This is the top cover of a hexacopter's body. It keeps rain off the tank and electronics and carries three satellite antennas.

Heights are from the frame's upper deck, positions from its centre, with y forward. Four columns with M4 threads end at 104.4, at x ±36, y ±142. The tank is 230 by 256 and 86 high. Its filler cap, 52 across, stands at the centre with its neck ending at 112. A fuel cock with an 18 mm wing stands at x 58. Both are worked from outside, and the cover must lift off without disturbing them. A rubber apron sits on the neck and the cock, 76 across at the neck and 36 wide at the cock. It lies against the cover's underside and stops rain and spilt petrol at both openings.

Below, the cover is bonded round a ring shaped as a rounded hexagon, 463 by 719 outside, between heights 24 and 30. Antenna supports with 13.5 mm spigots stand at (0, -305) and (±182, -120); each antenna weighs 60 g. Blades sweep to 444 from the centre. Sun, rain, -10 to 45 °C; 120 a year, with little money for tools.

A cover over 700 mm long at 120 a year can't pay for an injection mould. I vacuum form it over one raised tool in ASA, which stands sunlight, then rout the holes and paint it. Petrol attacks ASA and will be spilt at the filler, so the paint is a fuel-proof two-pack, and it also covers the holes' edges and the underside where the apron touches. The skin is 1.6 mm.

Forming wants a shallow shape that leaves the tool, so the sides lean inward all the way up and curve into a flat crown, 82 mm above the edge. The edge measures 468 by 724. That leaves a gap of about 0.4 to 1 mm for glue round the ring and keeps the cover well inside the blades.

The crown's underside lies on the four columns, where 4.5 holes take the screws. The filler hole is 58, so the cap passes with 3 mm all round. The cock's hole is 20 for its 18 mm wing. Both fittings can stay in place and closed while the cover lifts. Three 14 mm holes take the antenna spigots.

The model, in build123d:

```python
"""Dome. Heights are from a plane 22 mm below the top of the upper deck, so the crown's 128 is 106 above the deck."""

import functools
import math
from build123d import *

CUT = Mode.SUBTRACT
CLEAR = {2: 2.4, 3: 3.4, 4: 4.5, 5: 5.5}
SKIN = 1.6
PLAN_HEX = [(1, 0), (0.975, 0.15), (0.89, 0.36), (0.76, 0.57), (0.61, 0.76), (0.47, 0.9), (0.27, 0.98), (0, 1)]
PLAN_FULL = [(1, 0), (0.995, 0.19), (0.97, 0.39), (0.9, 0.59), (0.76, 0.78), (0.56, 0.91), (0.3, 0.98), (0, 1)]
DOME_ROWS = [(46, 234, 362, 0, 0), (58, 233, 361, 0, 0), (72, 229, 357, 0, 0), (86, 219, 346, 0, 0), (99, 200, 322, 0, 0),
             (111, 172, 285, 0, 0), (121, 138, 240, 0, 0), (128, 100, 190, 0, 0)]
CROWN_Z = DOME_ROWS[-1][0]
FILLER_HOLE, COCK_HOLE = 58, 20  # both pass over what stands in them, so the dome lifts off a closed tank
TAIL_PYLON, SIDE_PYLON = (0, -305, 116), (182, -120, 128)  # middle of each antenna support's top face
PYLON_HOLE = 14
DOME_POST = (36, 142)
FITTING_X = 58


def corners(x, y, about=(0, 0)):
    return [(about[0] + a, about[1] + b) for a in (-x, x) for b in (-y, y)]


def plan(z, half_width, half_length, blend, shift):
    quarter = [(half_width * (a + (c - a) * blend), half_length * (b + (d - b) * blend)) for (a, b), (c, d) in zip(PLAN_HEX, PLAN_FULL)]
    half = quarter[:-1] + [(-x, y) for x, y in quarter[:0:-1]]
    points = [Vector(x, y + shift, z) for x, y in half + [(-x, -y) for x, y in half]]
    return Wire([Edge.make_spline(points, periodic=True, parameters=list(range(len(points) + 1)))])


def inset(rows, wall, crown=False):
    """The rows of the face that lies one wall further in; under a crown they sink as well."""
    inner = []
    for k, (z, half_width, half_length, *rest) in enumerate(rows):
        low, high = rows[max(k - 1, 0)], rows[min(k + 1, len(rows) - 1)]
        leans = [math.atan2(low[i] - high[i], high[0] - low[0]) for i in (1, 2)]
        sink = 0 if not crown or k == 0 else wall if k == len(rows) - 1 else wall * math.sin(leans[0])
        side, end = ((wall - sink * math.sin(lean)) / math.cos(lean) for lean in leans)
        inner.append((z - sink, half_width - side, half_length - end, *rest))
    return inner


def hull(rows):
    return Solid.make_loft([plan(*row) for row in rows])


def dome_rows(wall, count=12):
    """Evenly spaced along a fair curve through the dome's rows."""
    curve = Edge.make_spline([Vector(row[:3]) for row in DOME_ROWS])
    return inset([(*(curve @ (k / count)), 0, 0) for k in range(count + 1)], wall, crown=True)


@functools.cache
def dome_body(wall):
    return hull(dome_rows(wall))


def dome_holes():
    """Places and diameters of the holes in the dome, all but the four for its screws."""
    pylons = [TAIL_PYLON[:2], SIDE_PYLON[:2], (-SIDE_PYLON[0], SIDE_PYLON[1])]
    return [((0, 0), FILLER_HOLE), ((FITTING_X, 0), COCK_HOLE), *[(at, PYLON_HOLE) for at in pylons]]


with BuildPart() as part:
    add(dome_body(0))
    add(dome_body(SKIN), mode=CUT)
    with BuildSketch(Plane.XY.offset(CROWN_Z + 1)):
        for at, d in dome_holes():
            with Locations(at):
                Circle(d / 2)
        with Locations(corners(*DOME_POST)):
            Circle(CLEAR[4] / 2)
    extrude(amount=-CROWN_Z, mode=CUT)

result = part.part
```
